A robot's camera hangs in ball bearings so that it stays level while the head rolls. Your part holds those bearings on three posts.

Measure forward from the posts' end faces. The posts stand on a 24 mm radius, 120° apart. A second set of posts bolts on from behind, with M2.5 studs 6 mm long that pass through your part into the first. Two bearings, 16 mm outside and 5 mm wide, lie side by side from 4.5 to 14.5 mm. A slip ring, 12.44 mm across, lies behind them on the same axis, from −11.5 to 2.5 mm, and must be held still.

The camera's counterweight swings all the way round outside the bearings. It keeps outside an 11 mm radius, and its screw heads come back to 1.5 mm. The swinging parts weigh about 70 g. Leads pass between the posts, about 30 mm from the axis. Dry; five a year.

The slip ring and bearings must share an axis, so one turned piece of 6061 takes both, bored in a single chucking. The bearing seat is 16.02 mm across and 10 mm deep, a sliding fit for retaining compound, since a press fit would tighten such thin rings. Behind it a 12.5 mm bore takes the slip ring over 5 mm of its length. The ring has 0.06 mm of play there, so it is glued in to hold it still.

The counterweight decides the outside. A 20 mm hub leaves it 1 mm all round and still has a 2 mm wall over the bearings.

Everything that reaches out to the posts has to stay behind the screw heads, so the arms are a flat plate 2.5 mm thick lying behind the datum. That also leaves 3.5 mm of each stud for the front post. A full disc, 28 mm in radius, would clear the leads by only about 1 mm and weigh 11 g more, so the plate is milled to three arms 8 mm wide, with 6 mm fillets at the hub.

The part in CadQuery (millimetres):

```python
"""Camera mount. z runs forward from the back of the arms; the posts' end faces lie at z = 2.5."""

import math
import cadquery as cq

HULL_R = 40
RING_PLAY = 0.02
HEAD_POST_R = 24
MOUNT_R, MOUNT_T, MOUNT_HUB_R, MOUNT_L = 28, 2.5, 10, 17
MOUNT_ARM_W, MOUNT_ROOT_R, MOUNT_ROUND = 8, 11, 6
LEVEL = dict(bore=8, ring=10.6, outside=16, width=5)  # 688
SLIP_R = 6.25
CLEAR = {2: 2.4, 2.5: 2.9, 4: 4.5}


def polar(r, angle):
    return r * math.cos(math.radians(angle)), r * math.sin(math.radians(angle))


def bolt_places(r, angles):
    return [polar(r, a) for a in angles]


HEAD_POST_ANGLES = (90, 210, 330)
HEAD_POSTS = bolt_places(HEAD_POST_R, HEAD_POST_ANGLES)
MOUNT_SEAT = MOUNT_L - 2 * LEVEL["width"]

seat = (LEVEL["outside"] + RING_PLAY) / 2
mount = (
    cq.Workplane("XZ")
    .polyline([(SLIP_R, 0), (MOUNT_R, 0), (MOUNT_R, MOUNT_T), (MOUNT_HUB_R, MOUNT_T), (MOUNT_HUB_R, MOUNT_L), (seat + 0.3, MOUNT_L), (seat, MOUNT_L - 0.3),
               (seat, MOUNT_SEAT), (SLIP_R, MOUNT_SEAT)])
    .close()
    .revolve(360, (0, 0), (0, 1))
)

# an arm to each post; the root's seam is turned into the first arm, clear of the fillets
spider = cq.Workplane("XY").circle(MOUNT_ROOT_R).extrude(MOUNT_L).rotate((0, 0, 0), (0, 0, 1), HEAD_POST_ANGLES[0])
arm = cq.Workplane("XY").box(HULL_R, MOUNT_ARM_W, MOUNT_L, centered=(False, True, False))
for angle in HEAD_POST_ANGLES:
    spider = spider.union(arm.rotate((0, 0, 0), (0, 0, 1), angle))
spider = (
    spider.edges("|Z")
    .filter(lambda e: abs(math.hypot(e.Center().x, e.Center().y) - MOUNT_ROOT_R) < 0.01)
    .fillet(MOUNT_ROUND)
)
bolts = cq.Workplane("XY").pushPoints(HEAD_POSTS).circle(CLEAR[2.5] / 2).extrude(MOUNT_L)

result = mount.intersect(spider).cut(bolts)
```
